Two horizontal tubes of a drone's landing gear meet at right angles, and this part joins them. Take the origin on the axis of the through tube, with x along the other tube.

- The through tube is 10 mm outside, aluminium, and runs past without a hole or a break. It is already in place, so the part comes up from below.
- The other tube is also 10 mm outside, on the same level. It starts at x = 14.5 and has a plain end, without holes.
- A separate cap closes over the through tube from above. It covers 24 x 16 mm, starts 0.5 mm above the axis, and has 3.2 mm holes at x = ±8.5 for 2.9 mm tapping screws.
- The pull or push between the tubes is up to 260 N.
- Spray, fertiliser dust and sun reach it.
- 120 a year are required.

The through tube cannot be threaded into anything, so this side is an open half-clamp; the other tube has a free end and gets a closed socket.

The half-clamp is 24 x 16 mm with a 10 mm groove. It ends 0.5 mm below the tube's axis, which leaves a 1 mm gap to the cap for tightening. Two 2.3 mm pilot holes let the tapping screws cut their own thread, so no inserts are needed.

The socket has a 10.3 mm bore from x = 14.5 to 29, with a 0.8 mm lead-in and 2.65 mm of wall. That gives 14.5 mm of bond. Both tube axes lie at one height, so the tubes pull in one line, but the clip has to lead a pull round the through tube. Under the groove only 3 mm is left, with its middle 6.5 mm below the axes. The cap has the same section and takes half, so 130 N x 6.5 mm = 845 N mm bends 16 x 3 mm (24 mm³) to 35 MPa, and the pull itself adds 3 MPa. Printed PA12 breaks at about 48 MPa, so the clip holds with only a quarter in hand, and only with both screws tight: without the cap it would see 76 MPa and break. Above the clamp the socket is cut back to x = 12.5 to let the cap down.

PA12 powder printing makes the crossed bores in one piece without a mould.

CAD program (FreeCAD, mm):

```python
"""Stay clip."""

import FreeCAD as App
import Part
from FreeCAD import Vector

MOUNT_SPLIT = 0.5
ROD_D = 10
STAY_END = 14.5
TEE_SOCKET_D = 16
TEE_PLAY = 0.3
SOCKET_TO = 29
STAY_CLAMP, STAY_SCREWS, STAY_PILOT = (24, 16), 17, 2.3


def rod_socket(floor):
    """The blind bore for a 10 mm tube along +Z, with its lead-in."""
    r = (ROD_D + TEE_PLAY) / 2
    bore = Part.makeCylinder(r, SOCKET_TO - 0.8 - floor, Vector(0, 0, floor))
    lead_in = Part.makeCone(r, r + 0.8, 0.8, Vector(0, 0, SOCKET_TO - 0.8))
    return bore.fuse(lead_in)


def stay_clamp_half():
    """Lies under the through tube, which runs along Y through the origin."""
    length, width = STAY_CLAMP
    half = Part.makeBox(length, width, TEE_SOCKET_D / 2 - MOUNT_SPLIT,
                        Vector(-length / 2, -width / 2, -TEE_SOCKET_D / 2))
    corners = [e for e in half.Edges if abs(e.tangentAt(e.FirstParameter).z) > 0.9]
    half = half.makeFillet(3, corners)
    tube = Part.makeCylinder(ROD_D / 2, 2 * width, Vector(0, -width, 0), Vector(0, 1, 0))
    return half.cut(tube)


clip = Part.makeCylinder(TEE_SOCKET_D / 2 - 0.2, SOCKET_TO + 4 - STAY_CLAMP[0] / 2,
                         Vector(STAY_CLAMP[0] / 2 - 4, 0, 0), Vector(1, 0, 0))
clip = clip.cut(Part.makeBox(STAY_CLAMP[0] + 1, 2 * STAY_CLAMP[1], TEE_SOCKET_D,
                             Vector(-(STAY_CLAMP[0] + 1) / 2, -STAY_CLAMP[1], -MOUNT_SPLIT)))  # room for the cap
clip = clip.fuse(stay_clamp_half()).removeSplitter()
clip = clip.cut(rod_socket(STAY_END).rotated(Vector(0, 0, 0), Vector(0, 1, 0), 90))
for x in (-STAY_SCREWS / 2, STAY_SCREWS / 2):
    clip = clip.cut(Part.makeCylinder(STAY_PILOT / 2, TEE_SOCKET_D, Vector(x, 0, -TEE_SOCKET_D)))

result = clip.removeSplitter()
Part.show(result)
```
